On a pinch-operated toy, the fingertip presses on a handle right behind a bare wire leg. This piece makes the foot of that leg soft to touch.

- The leg is 1.5 mm wire. Above a small bend at the handle it is straight for about 20 mm, and it leans 32° away from the finger.
- The finger has 10 mm of handle, starting about 1.6 mm behind the point where the wire's centre line enters it. The piece should not take up more.
- It is threaded on from the wire's free end before the toy is assembled, and must stay where it is put.
- Made by hand in batches, 200 a year.

Cloth is soft and needs no tool, so the piece is a strip of 0.5 mm fabric, laser-cut and wound with glue. The strip is 8 mm wide, which covers the lower part of the straight wire where the fingertip can touch it.

Three turns bring the roll to about 5 mm across. The leg leans away, so a roll of this size ends about where the finger's 10 mm begin. The strip is about 31 mm long: six half turns at a mean radius of 1.67 mm.

The bore is 1.54 mm, so the roll slides onto the wire with a thin film of glue around it. The joint is then in shear along the full 8 mm. The seam runs along the roll.

CAD program (CadQuery, mm):

```python
"""Foot roll."""

import cadquery as cq

WIRE_D = 1.5
CLOTH_T, GLUE = 0.5, 0.02  # the thinnest stock cloth
HALF_TURNS = 6
ROLL_L = 8


def roll_radius(half_turn):
    """The inside radius of each half turn of a cloth strip that is wound to fit the wire."""
    return WIRE_D / 2 + GLUE + half_turn * (CLOTH_T + GLUE) / 2


def spiral(half_turns):
    """The end view of a cloth roll."""
    section = cq.Workplane("XY").moveTo(roll_radius(0), 0)

    # Outward along the inside of the cloth
    for i in range(half_turns):
        centre = i % 2 * (CLOTH_T + GLUE) / 2
        r = roll_radius(i) * (-1) ** i
        section = section.threePointArc((centre, r), (centre - r, 0))

    # Across the free end, then back along the outside
    section = section.lineTo(centre - r - CLOTH_T * (-1) ** i, 0)
    for i in reversed(range(half_turns)):
        centre = i % 2 * (CLOTH_T + GLUE) / 2
        r = (roll_radius(i) + CLOTH_T) * (-1) ** i
        section = section.threePointArc((centre, r), (centre + r, 0))

    return section.close()


result = spiral(HALF_TURNS).extrude(ROLL_L)
```
